Please design the steel end that joins one handle of a crimper to its linkage. Datum is the hinge centre, x toward the hand, y outward from the centre line.

- Hinge: an 18.94 mm journal, on which this part turns. The other handle's end shares the 10 mm thickness there, half each.
- Jaw tail: an 11.94 mm bolt at (1.07, 41), between plates 10.2 mm apart.
- Handle tube: 25.4 mm outside, 22.00 mm bore. Its mouth is at (37, 26) and it leans 8.7° outward. A 5 mm spring pin crosses it 24 mm from the mouth, in the plane of the linkage.

The two ends must stop against each other on the centre line when shut, and again when the tail bolts have come to 29 mm apart. Between hinge and tail bolt it carries 14.2 kN. The hand pushes with 500 N, 381 mm up the tube. We need 5,000 a year, and the opposite end should come from the same blank with another hinge hole.

One piece has to be flat at the linkage and round in the tube, which suits a drop forging in 42CrMo4, machined, hardened and blackened. The parting line is at mid-thickness with 5° of draft, so the blank turns over for the other hand.

The flat is 10 mm thick, with 0.1 mm a side between the plates. At the hinge it is cut to a half lap 4.95 mm thick, with a 19 mm eye in a knuckle of 16 mm radius. The lug round the tail bolt has a 14.5 mm radius, so two lugs touch at 29 mm and end the opening. A milled face on the centre line, 29 to 39.5 mm from the hinge, ends the closing.

The shank is 22.05 mm, a press fit, and 42 mm long. A 15 mm hole lightens it. At the cross hole, if the shank carried the hand's moment alone, it would see 500 × 357/560 = 320 MPa.

The model, in CadQuery:

```python
"""Handle end."""

from math import acos, atan2, cos, hypot, radians, sin, sqrt, tan
import cadquery as cq

TAIL = (110, 41)
OVER_CENTRE = 1.5  # degrees that the toggle passes its dead point
HINGE = (TAIL[0] - TAIL[1] * tan(radians(OVER_CENTRE)), 0)
TAIL_D = 12
HINGE_D = 19
LOOSE = 0.1  # a side, at punched, drilled and milled faces
WHEEL_T = 10
END_T = WHEEL_T
KNUCKLE_R, LUG_R = 16, 14.5
LUG = (TAIL[0] - HINGE[0], TAIL[1])
SPLAY = 8.7
MOUTH = (37, 26)
MOUTH_PLANE = cq.Plane(origin=(*MOUTH, 0), xDir=(cos(radians(SPLAY)), sin(radians(SPLAY)), 0), normal=(0, 0, 1))
FRONT_X, STOP_FROM, STOP_TO, SLOT_Y = -3.5, 29, 39.5, 4
LAP_R, LAP_RIM_R = 18, 23
DRAFT, FORGE_STOCK = 5, 1
SHANK_L, SHANK_RAMP, SHANK_LEAD = 42, 9, 2
HOLLOW_D, HOLLOW_L, HOLLOW_POINT = 15, 32, 140  # lightens the shank
TUBE_SEAT, TIGHT = 22, 0.05  # press fit of the tube
CROSS_D = 5
CROSS_AT = 24
TUBE_D = 25.4
FRONT_EYE = (0, HINGE_D)


def handle_end_flat(thickness):
    """The flat of the forging, drafted from its parting line, with stock on the stop face and on the tube's shoulder."""
    outer, inner = [MOUTH_PLANE.toWorldCoords((FORGE_STOCK, side * TUBE_D / 2, 0)) for side in (1, -1)]
    reach = (outer.x - LUG[0], outer.y - LUG[1])
    angle = atan2(reach[1], reach[0]) + acos(LUG_R / hypot(*reach))
    flank = (LUG[0] + LUG_R * cos(angle), LUG[1] + LUG_R * sin(angle))

    # centres of the fillets beside the knuckle and the lug
    front_r, slot_r = 5, 3
    front_x = FRONT_X - front_r
    knuckle_y = sqrt((KNUCKLE_R + front_r) ** 2 - front_x**2)
    lug_y = LUG[1] - sqrt((LUG_R + front_r) ** 2 - (LUG[0] - front_x) ** 2)
    slot_y = SLOT_Y - slot_r
    slot_x = sqrt((KNUCKLE_R + slot_r) ** 2 - slot_y**2)
    on_lug = LUG_R / (LUG_R + front_r)
    on_knuckle = KNUCKLE_R / (KNUCKLE_R + front_r)
    on_slot = KNUCKLE_R / (KNUCKLE_R + slot_r)

    wire = (
        cq.Workplane("XY")
        .moveTo(slot_x, SLOT_Y)
        .lineTo(STOP_FROM, SLOT_Y)
        .lineTo(STOP_FROM, -FORGE_STOCK)
        .lineTo(STOP_TO, -FORGE_STOCK)
        .lineTo(inner.x, inner.y)
        .lineTo(outer.x, outer.y)
        .lineTo(*flank)
        .threePointArc(
            (LUG[0] - LUG_R, LUG[1]),
            (LUG[0] + (front_x - LUG[0]) * on_lug, LUG[1] + (lug_y - LUG[1]) * on_lug),
        )
        .tangentArcPoint((FRONT_X, lug_y), relative=False)
        .lineTo(FRONT_X, knuckle_y)
        .tangentArcPoint((front_x * on_knuckle, knuckle_y * on_knuckle), relative=False)
        .threePointArc((0, -KNUCKLE_R), (slot_x * on_slot, slot_y * on_slot))
        .tangentArcPoint((slot_x, SLOT_Y), relative=False)
        .close()
        .val()
    )
    outline = cq.Sketch().face(wire)
    for corner, radius in [
        ((STOP_FROM, SLOT_Y, 0), 3),
        ((STOP_FROM, -FORGE_STOCK, 0), 1.5),
        ((STOP_TO, -FORGE_STOCK, 0), 1.5),
        (outer.toTuple(), 1.5),
    ]:
        outline = outline.reset().vertices(cq.selectors.NearestToPointSelector(corner)).fillet(radius)
    return (
        cq.Workplane("XY")
        .placeSketch(outline.reset())
        .extrude(thickness / 2, taper=DRAFT)
        .mirror("XY", union=True)
    )


def lap_dish():
    """The half lap, and the forged slope from the face down to it."""
    floor, slope = FORGE_STOCK, (LAP_RIM_R - LAP_R) / (END_T / 2 - FORGE_STOCK)
    return (
        cq.Workplane("XZ")
        .polyline([
            (0, -LOOSE / 2),
            (LAP_R, -LOOSE / 2),
            (LAP_R, floor),
            (LAP_R + slope * END_T, floor + END_T),
            (0, floor + END_T),
        ])
        .close()
        .revolve(360, (0, 0, 0), (0, 1, 0))
    )


def shank(d, length, lead):
    """Round inside the tube, ramped down to the flat of the forging at the tube's mouth."""
    root = END_T / 2 + FORGE_STOCK
    part = (
        cq.Workplane("XY")
        .polyline([(0, 0), (length, 0), (length, d / 2 - lead / 2), (length - lead, d / 2), (0, d / 2)])
        .close()
        .revolve(360, (0, 0, 0), (1, 0, 0))
    )
    for side in (1, -1):
        ramp = (
            cq.Workplane("XZ")
            .polyline([(0, side * root), (2 * SHANK_RAMP, side * (TUBE_SEAT - root)), (0, side * TUBE_SEAT)])
            .close()
            .extrude(d, both=True)
        )
        part = part.cut(ramp)
    return part


def handle_end(eye_x, eye_d):
    # closing stop
    stop = cq.Workplane("XY").box(STOP_TO, STOP_TO, 2 * END_T, centered=(False, False, True)).translate((LAP_RIM_R, -STOP_TO, 0))
    beyond_mouth = cq.Workplane(MOUTH_PLANE).box(SHANK_L, 2 * TUBE_D, 2 * END_T, centered=(False, True, True))
    eye = cq.Workplane("XY").moveTo(eye_x, 0).circle(eye_d / 2).extrude(END_T, both=True)
    tail = cq.Workplane("XY").moveTo(*LUG).circle(TAIL_D / 2).extrude(END_T, both=True)

    floor = SHANK_L - HOLLOW_L
    hollow = (
        cq.Workplane(MOUTH_PLANE)
        .polyline([
            (floor - HOLLOW_D / 2 / tan(radians(HOLLOW_POINT / 2)), 0),
            (SHANK_L, 0),
            (SHANK_L, HOLLOW_D / 2),
            (floor, HOLLOW_D / 2),
        ])
        .close()
        .revolve(360, (0, 0, 0), (1, 0, 0))
    )
    cross = (
        cq.Workplane(MOUTH_PLANE)
        .transformed(rotate=(90, 0, 0), offset=(CROSS_AT, 0, 0))
        .circle(CROSS_D / 2)
        .extrude(TUBE_D, both=True)
    )
    return (
        handle_end_flat(END_T)
        .cut(stop)
        .cut(beyond_mouth)
        .cut(lap_dish())
        .cut(eye)
        .cut(tail)
        .union(shank(TUBE_SEAT + TIGHT, SHANK_L, SHANK_LEAD).val().moved(MOUTH_PLANE.location))
        .cut(hollow)
        .cut(cross)
    )


result = handle_end(*FRONT_EYE)
```
